When a cleaning robot drives onto its charging dock, two sprung contacts in the dock touch two metal plates under its nose. Design the contact. It carries 0.6 A, and a lead is soldered to it.

Heights are from the floor, distances from the middle of the plate when docked. The plate's face is then at height 14.1, give or take 0.7, and is 17 mm long. The contact is held by a 2.2 mm screw from below, against a boss 30 mm to the rear whose face is at height 4.6. It comes up through a window in the dock's deck, 10.6 wide, from 10.5 behind to 9 ahead. The deck's top is at 11 as far as 8 ahead, then slopes down toward the front, to 10.65 at the window's front edge.

The robot arrives from the front and slides over the contact. Each contact should press with about 1 N: above 1.7 N the pair could lift the nose. With no robot there, the front tip must stay below the deck, where bristles can't hook it. We need 120,000 a year.

Spring and conductor can be one piece, so I use a strip of phosphor bronze, 9 x 0.4 mm, blanked, formed on a multi-slide machine and nickel plated against damp.

From the screw the strip runs flat, climbs at 45 degrees to a 4 mm crest and falls 7 mm over a 6 mm run as a lead-in for the arriving robot. From screw head to crest is 29.5 mm, so the rate is about 3 x 5,280 / 29.5³ = 0.6 N/mm. I want 2 mm of deflection, which gives 1.2 N, and 0.8 to 1.6 N over the height scatter. The root then sees 1.2 x 29.5 / 0.24 = 148 MPa, far below what spring-hard bronze takes.

The shape is drawn pressed down, with its crest at 14.4. The first bend is made 7.4 degrees further, so the free crest stands at 16.1. The tip rises too, and must stay below the window's front edge, which lies on the slope, at 10.65. A lead-in that fell only 6 mm would let the free tip up to 10.9, 0.2 mm above that edge, and bristles could hook it. With the 7 mm fall it stands at 9.9, about 0.8 mm below the edge. Three degrees more on the first bend would lift it about 0.2 mm above, so the angle has to be checked in production. The bends have 0.8 mm inside radii, twice the thickness, so that the strip doesn't crack.

The model, in build123d:

```python
"""Dock contact, pressed down. x points to the dock's front, with the plate's middle at x = -121; z is the height from the floor."""

import math
from build123d import *

SMALL_CLEAR = 2.5
CHARGE_AT = (-121, 38.5)
CHARGE_Z = 14.5
CHARGE_T = 0.4
LEAF_ROOT = -151
LEAF_Z = 4.2
LEAF_W = 9
LEAF_T = 0.4
LEAF_BEND = 45
LEAF_PRESS = 0.3  # the crest is drawn so far above the plate's face
LEAF_TAIL = 7  # the lead-in falls so far from the crest, so that its free tip stays below the window's front edge
LEAF_RUN = 6  # and reaches so far forward, clear of that edge


def tan(degrees):
    return math.tan(math.radians(degrees))


def rod(d, z0, z1, at=(0, 0), mode=Mode.ADD):
    with Locations((*at, (z0 + z1) / 2)):
        Cylinder(d / 2, abs(z1 - z0), mode=mode)


LEAF_TOP = CHARGE_Z - CHARGE_T + LEAF_PRESS


def leaf_line():
    """The middle line of a dock contact in x and z: root, rise, crest and tail."""
    low, high, x = LEAF_Z + LEAF_T / 2, LEAF_TOP - LEAF_T / 2, CHARGE_AT[0]
    return [(LEAF_ROOT - 5, low), (x - 2 - (high - low) / tan(LEAF_BEND), low), (x - 2, high), (x + 2, high), (x + 2 + LEAF_RUN, high - LEAF_TAIL)]


LEAF_RADIUS = 2 * LEAF_T

with BuildPart() as leaf:
    with BuildSketch(Plane.XZ):
        with BuildLine():
            FilletPolyline(*leaf_line(), radius=LEAF_RADIUS + LEAF_T / 2)
        trace(line_width=LEAF_T)
    extrude(amount=LEAF_W / 2, both=True)
    rod(SMALL_CLEAR, 0, 8, (LEAF_ROOT, 0), Mode.SUBTRACT)

result = leaf.part
```
